On deck and on the crane, this safety pin keeps a 24 kg drop weight in the vehicle even if its latch opens. A sailor draws it by hand, in gloves, just before the dive. Four a year.

The weight is a cylinder of 136 diameter in a foam well of 152. A groove round it is 16 high and 108 across at its floor. The pin's line is level and passes 61 beside the weight's axis, 5.5 below the groove's upper edge.

Measured along that line from the vehicle's centreline, 11 mm bores guide it in the foam from −78 to −45 and from 45 to 72. At 72 begins a hand recess, 44 wide and open below; its ceiling is 23 above the pin's line. The hull's skin there is about 46 below the line. Allow twice the weight for the crane's jerks. Salt spray and wet hands are normal.

A bent rod does this job, with an O-ring to grip it and a red streamer to show it: 10 mm stainless 316, which needs no coating to wear off in the bores.

In the groove the rod lies between 56 and 66 mm from the weight's axis. It clears the groove's floor, at 54, by 2 mm and stays under the rim, at 68, by 4 mm even if the weight leans away. If the latch opens, the weight drops about 1 mm, with the play in the bores, and rests on it.

Twice the weight is 470 N. At the middle of the 90 mm between the bores it gives 10.6 N m, or 108 MPa in a 10 mm rod.

The tip reaches −72, so 27 mm lie in the far bore. The rod turns down at 97 with a bend of 15 radius, and the handle's inner side stands 20 mm off the recess's wall, room for a gloved finger. The handle is 55 long and ends about 8 mm past the skin, where it can be seen and felt. A 2 mm chamfer at the tip helps it find the bores; the handle's end has the same.

A plain rod would lie loose in level bores, and once a heeling deck or a jerking crane had slid it out by 27 mm, its tip would be free and the weight could fall. So the pin has a groove 2.8 wide and 7.8 across its floor, 60 from the centreline, for an O-ring of 7.5 x 2. The ring is squeezed by a fifth in the near bore and grips the pin, yet a hand still draws it. The bending there is at most 2.8 N m, or 61 MPa in the 7.8 mm that are left.

A pin left in by mistake also holds the weight during the dive, and from the ship's deck the hull hides the handle. So a 4 mm hole across the handle, 8 from its end, takes a red streamer long enough to be seen from there.

The part in OpenSCAD (millimetres):

```openscad
// Ascent pin.

$fn = 96;
eps = 0.01;

ROD_BEND = 15;
ASCENT_TIP = -72;  // y of the pin's end
ASCENT_WALL = 72;  // y of the recess that its handle lies in
LOCK_D = 10;
LOCK_LEAD = 2;
LOCK_GRIP = 25;
LOCK_HANDLE = 55;
// for an O-ring of 7.5 x 2, which grips in the near bore
RING_AT = 60;
RING_GROOVE_W = 2.8;
RING_GROOVE_D = 7.8;
STREAMER_HOLE = 4;
STREAMER_AT = 8;  // from the handle's end

handle_y = ASCENT_WALL + LOCK_GRIP;

// A straight length of rod, up from its chamfered end
module straight(length) {
    r = LOCK_D / 2;
    rotate_extrude()
        polygon([
            [0, 0],
            [r - LOCK_LEAD, 0],
            [r, LOCK_LEAD],
            [r, length],
            [0, length]
        ]);
}

module rod() {
    translate([0, ASCENT_TIP, 0])
        rotate([-90, 0, 0])
            straight(handle_y - ROD_BEND - ASCENT_TIP + eps);

    translate([0, handle_y - ROD_BEND, -ROD_BEND])
        rotate([90, 0, 90])
            rotate_extrude(angle = 90)
                translate([ROD_BEND, 0])
                    circle(d = LOCK_D);

    translate([0, handle_y, -LOCK_HANDLE])
        straight(LOCK_HANDLE - ROD_BEND + eps);
}

module ring_groove() {
    rotate([-90, 0, 0])
        linear_extrude(RING_GROOVE_W, center = true)
            difference() {
                circle(LOCK_D);
                circle(d = RING_GROOVE_D);
            }
}

difference() {
    rod();

    translate([0, RING_AT, 0])
        ring_groove();

    translate([0, handle_y, -LOCK_HANDLE + STREAMER_AT])
        rotate([0, 90, 0])
            cylinder(d = STREAMER_HOLE, h = 2 * LOCK_D, center = true);
}
```
